A carrier for wafer frames needs a cover that ties its walls and cross bars together and passes on the handles' pull. Datum: x = 0 midway, y = 0 at the wafers' axis, front negative.

1. Side walls: inner faces 382 mm apart.
2. Cross bars: 10 mm deep, outer faces at y = -193 and 190. Each has an inward groove 5 mm deep and 2.25 mm high. The rear bar's upper part is cut away over 32 mm at the middle, with M3 threads at (±7.5, 184).
3. Handle posts stand on the cover at (±168, -65) and (±168, 35), clamped by M4 screws to blocks below, which are screwed to the side walls; 68 N upward each.
4. A coil spring, 4.5 mm outside, pushes up with 2.8 N at (188, -88). It stands loose while the cover is lowered and must find its place.
5. An M4 earthing screw with a nut, near the left edge.
6. Washed in water. 1,500 a year.

The bars' grooves set the thickness: 2 mm of 6061-T6 slides in with 0.25 mm to spare. The plate is milled and anodised. It is 381.7 mm wide, 0.15 mm short of each wall, and has the same play at the groove bottoms.

Grooves alone would let it rattle, so a 24 mm tongue runs out over the rear bar's gap and takes the two M3 screws. Its inner corners have a 3.5 mm radius for the cutter.

The posts clamp the plate through four 4.5 mm holes. The handle pull goes from the post through its M4 screw to the block and on into the side wall, so the plate does not carry it alone in bending.

For the loose spring I cut a cone 1 mm deep in the underside, narrowing from 6.7 to 4.7 mm. It centres the 4.5 mm coil as the plate comes down. Its mouth runs out 0.5 mm past the plate's edge, so towards the wall it catches a coil only up to 0.6 mm off centre, against 1.1 mm elsewhere; the spring must stand straight before the cover is lowered. Once seated, the coil lies in the upper half of the cone, which is closed all round.

The earthing hole is M4. Two millimetres hold fewer than three turns, which is why the nut is needed. Anodised all over, the plate would not be earthed, for the coating insulates. So the M4 thread is cut after anodising, and the screw touches bare metal. The model below shows the hole as it is milled and anodised, 3.3 mm wide, which leaves the tap metal to cut.

The model, in OpenSCAD:

```openscad
// Top plate.

$fn = 96;

WIDTH = 389;
FRONT = -193;
REAR = 190;  // the rear bar's outer face
HALF = WIDTH / 2;
CLEAR_3 = 3.4;
CLEAR_4 = 4.5;
WALL = 3.5;
INNER = HALF - WALL;
TOP_T = 2;
TOP_PLAY = 0.15;
BAR = 10;
BAR_GROOVE = 5;  // takes the top plate's edge
TONGUE_W = 24;
TONGUE_R = 3.5;
TONGUE_SCREWS = [for (s = [-1, 1]) [s * 7.5, REAR - 6]];
EARTH_AT = [-179, 55.5];
EARTH_BORE = 3.3;  // for the M4 thread, which is cut after anodising: the screw must touch bare metal
COMB_Y = -88;
SPRING_X = 188;
SPRING_BORE = 4.7;
SPRING_SEAT = 1;
HANDLE_X = 168;
HANDLE_Y = -15;
HANDLE_SPAN = 100;
POST_YS = [for (s = [-1, 1]) HANDLE_Y + s * HANDLE_SPAN / 2];
POSTS = [for (s = [-1, 1], y = POST_YS) [s * HANDLE_X, y]];
eps = 0.01;

module top_outline() {
    inset = BAR - BAR_GROOVE + TOP_PLAY;
    edge = [[INNER - TOP_PLAY, FRONT + inset], [INNER - TOP_PLAY, REAR - inset],
            [TONGUE_W / 2, REAR - inset], [TONGUE_W / 2, REAR - TOP_PLAY]];
    // rounds only the inner corners, at the tongue's root
    offset(r = -TONGUE_R)
        offset(delta = TONGUE_R)
            polygon(concat(edge, [for (i = [len(edge) - 1 : -1 : 0]) [-edge[i][0], edge[i][1]]]));
}

module hole(d) {
    translate([0, 0, -eps])
        cylinder(d = d, h = TOP_T + 2 * eps);
}

difference() {
    linear_extrude(TOP_T)
        top_outline();
    for (p = TONGUE_SCREWS)
        translate(p) hole(CLEAR_3);
    for (p = POSTS)
        translate(p) hole(CLEAR_4);
    translate(EARTH_AT) hole(EARTH_BORE);
    // the cone centres the loose spring as the cover comes down
    translate([SPRING_X, COMB_Y, -eps])
        cylinder(r1 = SPRING_BORE / 2 + SPRING_SEAT + eps, r2 = SPRING_BORE / 2, h = SPRING_SEAT + eps);
}
```
